Needed: a closure for the underside and nose of a robot's tapered pedestal, so that the open trough becomes a closed, twist-resistant box. x runs from the foot's centre toward the nose, z up from the foot's upper face, in mm.

- Two mild steel side plates, inner faces 184 apart. Their lower edges run from (225, 50.5) to (1300, 120.5), and they end at x 1300.
- The top plate's underside is at z 213.5. The foot plate ends at x 225.
- M16 screw heads, 24 in diameter, stand on the foot at x 200. A wrench must reach them from the nose side.
- A rib stands inside at x 110.
- Torque along the pedestal: 1.9 kN·m.
- It should not stand out beyond the side plates.
- Quantity: 300 a year.

One strip can close the whole underside: up from the foot, along the taper and up again at the nose. I cut it from 5 mm S235, 184 mm wide, and bend it twice, so the only seams are the welds to its neighbours.

The first leg stands with its outer face at x 175. That leaves 13 mm to the M16 heads and keeps them outside the box, open to a wrench. The long run lies about 23 mm above the side plates' lower edges near the foot and 14 mm at the nose, and the end leg is 15.5 mm inside their ends. This gives a corner for a fillet weld all along and hides the sheet's edge. The inside radii are 40 mm at the foot and 5 mm at the nose.

The box is shallowest at the nose, 78 mm. Shear there is 1,900,000 / (2 × 184 × 78 × 5) = 13 MPa.

The model, in build123d:

```python
"""Soffit. Here z = 0 lies 31.5 mm below the foot's upper face (FOOT_Z), and y = 0 midway between the side plates."""

from build123d import *

def both(middle, offset):
    return (middle - offset, middle + offset)


BEAM_W = 200
BEAM_Z = 260
FOOT_T = 11.5
PLATEN_T = 20
FOOT_Z = PLATEN_T + FOOT_T
SIDE_T, TOP_T, SOFFIT_T = 8, 15, 5
TOP_Z = BEAM_Z - TOP_T
SOFFIT, KNEE_R = ((172.5, FOOT_Z), (172.5, 105), (1282, 167), (1282, TOP_Z)), 40


def outline(*corners):
    """A polygon; a third number rounds that corner."""
    with BuildSketch() as face:
        Polygon(*[corner[:2] for corner in corners], align=None)
        for u, v, *radius in corners:
            if any(radius):
                fillet(face.vertices().sort_by_distance((u, v))[0], radius[0])
    return face.sketch


def folded(points, thickness, radii=None):
    """The section of a sheet whose middle runs through the points; inside radius one thickness unless given."""
    ways = [(Vector(b) - Vector(a)).normalized() for a, b in zip(points, points[1:])]
    sides = {1: [], -1: []}
    for point, before, after, radius in zip(points, ways[:1] + ways, ways + ways[-1:], [0, *(radii or [thickness] * (len(ways) - 1)), 0]):
        mitre = Vector(0, 0, thickness / 2).cross(before + after) / (1 + before.dot(after))
        for side, corners in sides.items():
            corner = Vector(point) + mitre * side
            corners.append((corner.X, corner.Y, radius and radius + thickness * (side * before.cross(after).Z < 0)))
    return outline(*sides[-1], *reversed(sides[1]))


def prism(face, axis, span, mode=Mode.ADD):
    """Extrudes a sketch between two coordinates: drawn in (y, z) for axis X, in (x, z) for Y, in (x, y) for Z."""
    plane = {"X": Plane.YZ.offset(min(span)), "Y": Plane.XZ.offset(-max(span)), "Z": Plane.XY.offset(min(span))}[axis]
    extrude(plane * face, amount=max(span) - min(span), dir=plane.z_dir, mode=mode)


INSIDE_Y = both(0, BEAM_W / 2 - SIDE_T)

with BuildPart() as soffit:
    prism(folded(SOFFIT, SOFFIT_T, (KNEE_R, SOFFIT_T)), "Y", INSIDE_Y)

result = soffit.part
```
